A small controller board rides on each foot of a wall robot, in constant spray. It is varnished, but needs a cover. Twelve a year.

From the board's centre, z = 0 its underside:
- Board 62 x 34 mm, 1.6 mm thick, corner radius 2 mm. Pan-head tapping screws, 2.9 x 9.5 mm, pass through it at (±27, 5) into the foot.
- Four sealed sockets stand in a row at y = −11, with mouths at z = 18.6. They need openings of 10.1 x 9.5 mm at x = −24.5, 12.1 x 9.5 at −12, 8.1 x 9.2 at −0.5 and 13.9 x 10.9 at 12. Plugs go in from outside.
- A 4 mm tube reaches a pressure sensor at (25, −11).
- Two wire connectors, 17 x 20 mm, are bonded on top, above y = −4.
- A red lamp on the board must be visible from outside.
- Water that gets in must be able to leave.

The lamp asks for a clear cover, and a dozen a year for a process without a mould, so I print it in clear resin.

It is a cap of 66 x 38 mm, 15 mm high, with walls and top 1.5 mm thick. That height leaves the socket mouths 3.6 mm proud, so the plugs latch outside. Each socket has its own window, to be closed with a bead of silicone; webs of at least 1.4 mm remain between them. A 4.4 mm hole lets the sensor's tube in.

The cover needs no screws of its own. Two wells reach down to the board, and the board's screws sit at the bottom of them on 1.5 mm of resin. A short screw then holds cover and board together.

A gap of 0.5 mm round the board stays open below. It drains water, which a varnished board can bear for a while. The flat top behind the sockets takes the two connectors.

The part in CadQuery (millimetres):

```python
"""Foot cover."""

import cadquery as cq

CLEAR = {3: 3.4, 4: 4.5, 5: 5.5, 6: 6.6, 22: 22.3}  # ISO 273, but for the last, which belongs to another part; this cover uses only the 3.4 mm hole
BOARD_T = 1.6
BOARD_R = 2
COVER_WALL = 1.5
COVER_GAP = 0.5
WELL_D = 6.2
FOOT_BOARD = (62, 34)
FOOT_BOARD_HOLES = [(-27, 5), (27, 5)]
FOOT_COVER_H, FOOT_ROW_Y = 15, -11
SOCKET = {2: (9.2, 8.1), 3: (9.5, 10.1), 4: (9.5, 12.1), 6: (13.9, 10.9), 8: (13.6, 12.9)}  # room for a sealed JST JWPF socket, by its pins
FOOT_SOCKETS = {"esc": (-24.5, 3), "bus": (-12, 4), "reed": (-0.5, 2), "loads": (12, 6)}  # x along the row, pins: no plug fits another's socket
FOOT_SOCKET_TURN = {2: 90, 3: 90, 4: 90, 6: 0}
SENSOR_X = 25
SENSOR_HOLE = 4.4


def around(size, margin):
    return cq.Sketch().rect(size[0] + 2 * margin, size[1] + 2 * margin).vertices().fillet(BOARD_R + margin)


def cover(size, height, wall, holes, sockets):
    """Lies over a board whose underside is z = 0. The board's screws sit in its wells; each socket stands through a window
    of its own, which a bead of silicone closes, and takes its plug outside."""
    top = cq.Workplane("XY", origin=(0, 0, height))
    lid = cq.Workplane("XY").placeSketch(around(size, COVER_GAP + wall)).extrude(height)
    lid = lid.faces(">Z").edges().fillet(2)
    lid = lid.cut(cq.Workplane("XY").placeSketch(around(size, COVER_GAP)).extrude(height - COVER_WALL))

    wells = (
        cq.Workplane("XY", origin=(0, 0, BOARD_T))
        .pushPoints(holes)
        .circle(WELL_D / 2 + 1.1)
        .extrude(height - BOARD_T)
    )
    lid = (
        lid.union(wells)
        .copyWorkplane(top)
        .pushPoints(holes)
        .cboreHole(CLEAR[3], WELL_D, height - BOARD_T - COVER_WALL)
    )

    for x, y, pins, turn in sockets:
        window = cq.Sketch().rect(*SOCKET[pins], angle=turn).vertices().fillet(1)
        lid = lid.cut(
            cq.Workplane("XY", origin=(x, y, height - COVER_WALL)).placeSketch(window).extrude(COVER_WALL)
        )
    return lid


def make_foot_cover():
    """Keeps the spray off; the gap round the varnished board drains it."""
    lid = cover(FOOT_BOARD, FOOT_COVER_H, COVER_WALL, FOOT_BOARD_HOLES, [(x, FOOT_ROW_Y, pins, FOOT_SOCKET_TURN[pins]) for x, pins in FOOT_SOCKETS.values()])
    return (
        lid.copyWorkplane(cq.Workplane("XY", origin=(0, 0, FOOT_COVER_H)))
        .pushPoints([(SENSOR_X, FOOT_ROW_Y)])
        .hole(SENSOR_HOLE, COVER_WALL)
    )


result = make_foot_cover()
```
